This lid is the chamber end of a 320 mm vacuum valve, and houses the springs that shut it. Heights are from the chamber face, angles about the bore axis.

- Chamber: twelve M12 on 370 mm, from 15 degrees.
- Valve body at 30: 24 M6 threads, 20 mm deep, on 400 mm, 5 degrees either side of every 30; twelve 8 mm dowels projecting 12 mm, on 400 mm from 15 degrees; a 415.8 mm register, 2.5 mm high; a flat face from 320 to 344 mm, sealed by an FKM O-ring of 330 mm bore and 3 mm cord.
- 48 springs, 16 mm across, 48 mm free, 5.7 N/mm, on 364 mm, 3 and 9 degrees either side of every 30. They push an annular piston whose underside moves between 30 and 36.2.

The jacket's opening is 426 mm. A seized pump sends 15 kN m through the dowels. The bore sees vacuum, Cl2, CF4 and O2 at 80 C. Yearly need: 400.

A round part with a 320 mm bore is best turned from a ring blank, then drilled and pocketed. It is 6061-T6, hard anodised because the bore meets the gases.

The springs need depth, so each has a 17 mm pocket, 26 mm deep, with a 4 mm floor. With the piston down, a spring is 26 mm long and gives 5.7 x 22 = 125 N. Neighbouring pockets keep 2 mm of wall. A 3 mm radial hole vents the spring room.

The screw heads are sunk 8.5 mm, so M6 x 40 screws project 18.5 mm. The springs hold the lid 15.8 mm off at first, which leaves 2.7 mm of thread engaged before they bear. The screws can then draw the lid down.

A 2 mm rim centres the lid on the body's register. The dowel holes are 8.1 mm, a slip fit for twelve pins at once. In a crash each takes 15 kN m / (12 x 0.2 m) = 6.25 kN if they share evenly.

The part in CadQuery (millimetres):

```python
"""Flange lid."""

from math import cos, radians, sin
import cadquery as cq


def polar(r, angle):
    return r * cos(radians(angle)), r * sin(radians(angle))


def spaced(r, count, start=0):
    return [polar(r, start + 360 * k / count) for k in range(count)]


BORE_R, FLANGE_R = 160, 212
BOLTS = spaced(185, 12, 15)
BOLT_D, BOLT_PITCH = 12, 1.75
BOLT_DEPTH = 21
BOLT_SINK = 14
LID_TOP = 30
DOWEL_D = 8
GROOVE_W = 4
GROOVE_DEEP = 2.3
PIN_CIRCLE_R = 182
PIN_COUNT = 12
SPRINGS = [at for a in (-9, -3, 3, 9) for at in spaced(PIN_CIRCLE_R, PIN_COUNT, a)]
SPRING_D = 16
SPRING_SEAT = 4
LID_CIRCLE_R, LID_DOWEL_L, REGISTER_R, LID_SEAL_R = 200, 24, 208, 167
LID_SINK = 8.5  # the screws bite before the springs bear, and draw the lid down
LID_SCREWS = [at for a in (-5, 5) for at in spaced(LID_CIRCLE_R, PIN_COUNT, a)]
LID_DOWELS = spaced(LID_CIRCLE_R, PIN_COUNT, 15)  # they carry the torque of a pump that crashes
LID_SECTION = [(BORE_R, 0), (FLANGE_R - 1, 0), (FLANGE_R, 1), (FLANGE_R, LID_TOP + 2), (REGISTER_R, LID_TOP + 2),
               (REGISTER_R, LID_TOP), (BORE_R, LID_TOP)]


def bores(spots, z, d, depth):
    """Bores that start at the height z and go up, or down if the depth is negative."""
    return cq.Workplane("XY", origin=(0, 0, z)).pushPoints(spots).circle(d / 2).extrude(depth)


lid = cq.Workplane("XZ").polyline(LID_SECTION).close().revolve(360, (0, 0, 0), (0, 1, 0))

seal_groove = (
    cq.Workplane("XY", origin=(0, 0, LID_TOP))
    .circle(LID_SEAL_R + GROOVE_W / 2)
    .circle(LID_SEAL_R - GROOVE_W / 2)
    .extrude(-GROOVE_DEEP)
)
lid = lid.cut(seal_groove)

# tapped and countersunk chamber bolt holes
sink = cq.Solid.makeCone(BOLT_SINK / 2, 0, BOLT_SINK / 2)
lid = (
    lid.cut(bores(BOLTS, 0, BOLT_D, BOLT_DEPTH))
    .cut(bores(BOLTS, 0, BOLT_D - BOLT_PITCH, BOLT_DEPTH + 2 * BOLT_PITCH))
    .cut(cq.Workplane("XY").pushPoints(BOLTS).eachpoint(lambda loc: sink.moved(loc)))
)

# screws, springs and dowels
lid = (
    lid.cut(bores(LID_SCREWS, 0, 11, LID_SINK))
    .cut(bores(SPRINGS, LID_TOP, SPRING_D + 1, SPRING_SEAT - LID_TOP))
    .cut(bores(LID_SCREWS, 0, 6.6, LID_TOP + 1))
    .cut(bores(LID_DOWELS, LID_TOP, DOWEL_D + 0.1, -(LID_DOWEL_L / 2 + 1)))
)

# spring room vent
vent_plane = cq.Plane(origin=(*polar(FLANGE_R, 261), 15), xDir=(0, 0, 1), normal=(*polar(1, 261), 0))
lid = lid.cut(cq.Workplane(vent_plane).circle(3 / 2).extrude(-25))

result = lid
```
